- The piece that a child's finger slides to switch a toy's controller on and off. It works a tiny slide switch inside.
- Datum: the centre of its window, on the wall's inner face. The wall is 1.4 mm thick and the window 6.2 mm along the travel by 3.7 mm high.
- The switch's lever is 1.3 mm wide and 0.8 mm high, centred 1.9 mm below the datum. It reaches to 0.12 mm from the wall and slides 1.5 mm, with its own detents and stops.
- The switch's body starts 1.62 mm inside the wall. The circuit board's surface is 2.6 mm below the datum.
- Another control's flange begins 5.1 mm from the datum along the travel.
- The window must stay covered in both positions, and the knob must not fall out.
- The board, with its switch, is laid in after the knob.
- 30,000 a year.

The knob is trapped between wall and switch, so it needs no fastening: a flange inside and a head through the window.

The head is 4.4 mm long. With 1.5 mm of travel it keeps 0.15 mm from each end of the window, so the switch's own stops end the movement. It stands 2.5 mm out of the wall for a fingertip.

The flange is 8 mm long. Pushed 0.75 mm off centre, it still overlaps the window's far edge by 0.15 mm, and on the near side it stays 0.35 mm off the next control. It is 4.8 mm high, which leaves 0.2 mm over the board, and 1.52 mm thick, 0.1 mm short of the switch's body.

A slot 1.4 mm wide in the flange's lower edge takes the lever with 0.1 mm of play. It goes right through the flange, since the lever nearly reaches the wall. It is also open below, so the lever slips in as the board is laid in place.

Injection-moulded ABS suits this small load. The two-plate mould parts at the flange and needs no slide.

The part in build123d (millimetres):

```python
"""Power knob."""

from build123d import *

GAP = 0.1  # the lever's play in its slot
DRAFT = 0.6
BOX_W = 55.8
BOX_WALL = 1.4
SLIDER_BODY = (2.6, 6.7, 1.4)
SLIDER_LEVER = (1.5, 1.3, 0.8)
SLIDER_X = -23.5
CONTROL_H = 3.4
CONTROL_FLANGE_H = 4.8
KNOB_W = 4.4
KNOB_FLANGE = 8
KNOB_PROUD = 2.5


def outline(corners):
    """A polygon of (x, y) or (x, y, corner radius)."""
    with BuildSketch() as sketch:
        Polygon(*[c[:2] for c in corners], align=None)
        for c in corners:
            if len(c) > 2 and c[2]:
                fillet(sketch.vertices().sort_by_distance((*c[:2], 0))[0], c[2])
    face = sketch.sketch.face()
    return face if face.normal_at().Z > 0 else -face


def rounded_box(w, h, r):
    return outline([(w / 2, h / 2, r), (-w / 2, h / 2, r), (-w / 2, -h / 2, r), (w / 2, -h / 2, r)])


INNER_WALL = BOX_WALL + 0.08 - BOX_W / 2  # x of the wall that the key and the knob bear on


def control_cap(width, flange, back, proud):
    """A key or knob, x from the controller's middle: a flange inside the wall, and a head that stands out of it."""
    extrude(Plane.YZ.offset(INNER_WALL) * rounded_box(flange, CONTROL_FLANGE_H, 0.6), back - INNER_WALL)
    extrude(Plane.YZ.offset(INNER_WALL) * -rounded_box(width, CONTROL_H, 0.9), INNER_WALL + BOX_W / 2 + proud, taper=DRAFT)


KNOB_BACK = SLIDER_X - SLIDER_BODY[0] / 2 - 0.1

with BuildPart() as knob:
    control_cap(KNOB_W, KNOB_FLANGE, KNOB_BACK, KNOB_PROUD)
    with Locations((KNOB_BACK, 0, -CONTROL_FLANGE_H / 2)):
        Box(2 * (KNOB_BACK - INNER_WALL), SLIDER_LEVER[1] + GAP, 2.2, mode=Mode.SUBTRACT)  # the fork that takes the switch's lever

result = knob.part
```
